With its breaker off, a battery module's socket bars can still be live from a neighbouring module, at up to 58.4 V. We need a guard that keeps tools off the two bars and parts plus from minus. Service staff should see the bolts without removing it.

Datum: the middle between two posts, on their end faces; x across, y up, z away from the panel that carries them; in mm.

- Posts: tapped M3 at x = ±44. Each may stand 0.3 off its place.
- Bars: 3 thick, z = 4.5 to 7.5, x = 14 to 34 on either side, up to y = 76. Bolt heads reach z = 13.
- Each bar leaves downward as a tongue 10 wide at x = ±13.5, into a breaker whose end is at y = -81.5.
- The panel is drawn out with the guard on, through an opening from x = -50 to 50 and up to y = 84.
- Inside a sealed case; flame-retardant.
- 10,000 a year.

The guard is a shallow box, open toward the panel, with a wall down its middle. Injection moulding makes box, wall and ears in one piece, and clear flame-retardant polycarbonate lets the bolts be inspected through it.

The room inside is 74 x 158 mm, 3 mm wider than the bars at each side. It is 15.4 mm deep, which leaves 2.4 mm above the bolt heads. The rim reaches 4.5 mm past the bars toward the panel, so they lie sunk in the box. Walls and roof are 1.6 mm.

The dividing wall is 1.2 mm at the rim, thickens slightly toward the roof and runs the full length. Inside the box, a loose washer cannot bridge from one bar to the other.

Two ways in the lower end, 14 mm wide and 9 high, let the tongues out. The outside ends 0.9 mm above the breaker, so little of the tongues is bare.

The ears span 97 mm and pass the 100 mm opening. Their 3.6 mm holes allow for the posts' 0.3 mm error.

CAD program (build123d, mm):

```python
"""Socket cover. Parts and covers the socket bars, which other modules keep live with the breaker off. Its rim lies on z = 0."""

import math
from build123d import *

POST_HOLE = 3.6  # for its screw, as it may stand 0.3 off its place
GUARD_T, GUARD_R, GUARD_EAR, GUARD_EAR_R, GUARD_ROOT_R = 1.6, 3.5, 9, 2.5, 0.8
BREAKER_POLE = 27
SOCKET_COVER_W = 74
SOCKET_COVER_L = 158
SOCKET_COVER_H = 17
SOCKET_COVER_R = 5
SOCKET_COVER_SCREWS = [(-44, 0), (44, 0)]
TONGUE_WAY, DIVIDER_T = (14, 9), 1.2  # the way out of the cover, wide and high; the wall between plus and minus
DRAFT = 1
PIN_DRAFT = 0.6
SHUT_OFF_DRAFT = 3
CUT = Mode.SUBTRACT


def holes(places, d):
    """Round holes in the open sketch."""
    with Locations(*places):
        Circle(d / 2, mode=CUT)


def socket_hood(wall):
    """The room under the socket cover, with a wall of this thickness."""
    with BuildPart(mode=Mode.PRIVATE) as hood:
        with BuildSketch():
            RectangleRounded(SOCKET_COVER_W + 2 * wall, SOCKET_COVER_L + 2 * wall, SOCKET_COVER_R + wall)
        extrude(amount=SOCKET_COVER_H - GUARD_T + wall, taper=DRAFT)
        fillet(hood.edges().group_by(Axis.Z)[-1], GUARD_R - GUARD_T + wall)
    return hood.part


with BuildPart() as cover:
    add(socket_hood(GUARD_T))
    with BuildSketch():
        RectangleRounded(math.dist(*SOCKET_COVER_SCREWS) + GUARD_EAR, GUARD_EAR, GUARD_EAR_R)
        holes(SOCKET_COVER_SCREWS, POST_HOLE)
    extrude(amount=GUARD_T)
    fillet(cover.edges(Select.NEW).filter_by(Axis.Y).group_by(Axis.Z)[-1], GUARD_ROOT_R)
    with BuildPart(mode=CUT) as rooms:
        add(socket_hood(0))
        with BuildSketch():
            Rectangle(DIVIDER_T, 2 * SOCKET_COVER_L)
        extrude(amount=SOCKET_COVER_H, taper=-PIN_DRAFT, mode=CUT)
        fillet(rooms.edges(Select.NEW).filter_by_position(Axis.Z, GUARD_T, SOCKET_COVER_H), GUARD_ROOT_R)
    with BuildSketch(Plane.XZ) as ways:
        with GridLocations(BREAKER_POLE, 0, 2, 1):
            Trapezoid(*TONGUE_WAY, 90 - SHUT_OFF_DRAFT, align=(Align.CENTER, Align.MIN))
        fillet(ways.vertices().group_by(Axis.Y)[-1], GUARD_T)
    extrude(amount=SOCKET_COVER_L, mode=CUT)

result = cover.part
```
